- Job: surround the spinning inlet nose of a heating pump's impeller closely, so that little water slips back to the inlet.
- Datum: the floor of its seat in the iron pump body. Distances run toward the impeller.
- Seat: bore 38.00 mm H7, 7 mm deep. The inlet that opens through its floor is 32 mm across.
- Impeller nose: starts at 1.6 mm with a diameter of 36.40 mm and grows evenly to 36.56 mm at 9.75 mm. The impeller's flank widens from about 11 mm on.
- The nose turns at 3,300 rpm. It can shift 0.3 mm toward the floor and 0.1 mm sideways, and must not touch.
- Up to 8.7 m of head drives the leak, which should stay below 1 m³/h.
- Heating water, 2 to 110 °C.
- 100,000 a year.

The gap decides the leak. With 0.3 mm a side the open ring is π × 36.8 × 0.3 = 35 mm². If the water reaches half its free speed of 13 m/s, that passes 0.8 m³/h. Pressing the cup into its seat closes the wall by up to 0.04 mm a side, which also lessens the leak. At its tightest the gap is then 0.26 − 0.04 = 0.22 mm, which leaves 0.12 mm after the 0.1 mm of sideways shift.

I draw a cup from 0.5 mm stainless 304, since rust in so narrow a gap would rub. It is 38.08 mm outside, 0.08 mm tight in the bore, and 37.08 mm inside before it is pressed in. The floor has a 32 mm hole that carries on the inlet.

The cup is 9.75 mm long. It stands 2.75 mm out of its seat and covers 8.15 mm of the nose. The inner corner has a radius of 1 mm, so with the cup pressed in the nose could move 0.81 mm forward before touching it. One draw and a pierced hole make the part.

The model, in OpenSCAD:

```openscad
// Neck ring. Height 0 is the middle of the floor's sheet, 0.25 above the floor of the seat; heights run toward the impeller.

$fn = 180;

PRESS = 0.04;  // added to the radius, so that the cup is 0.08 tight in its bore
NECK_D = 38;
EYE_D = 32;
NECK_T = 0.5;
NECK_L = 9.5;
NECK_R = NECK_D / 2 + PRESS - NECK_T / 2;
BEND_R = 1.25;  // at the middle of the sheet

// Points of an arc about centre c, from angle a to angle b.
function arc(c, r, a, b, steps = 24) =
    [for (i = [0:steps]) let (t = a + (b - a) * i / steps) c + r * [cos(t), sin(t)]];

// Half section of the ring: (radius, height).
module section() {
    bend = [NECK_R - BEND_R, BEND_R];
    polygon(concat(
        [[EYE_D / 2, -NECK_T / 2]],
        arc(bend, BEND_R + NECK_T / 2, -90, 0),
        [[NECK_R + NECK_T / 2, NECK_L], [NECK_R - NECK_T / 2, NECK_L]],
        arc(bend, BEND_R - NECK_T / 2, 0, -90),
        [[EYE_D / 2, NECK_T / 2]]
    ));
}

rotate_extrude() section();
```
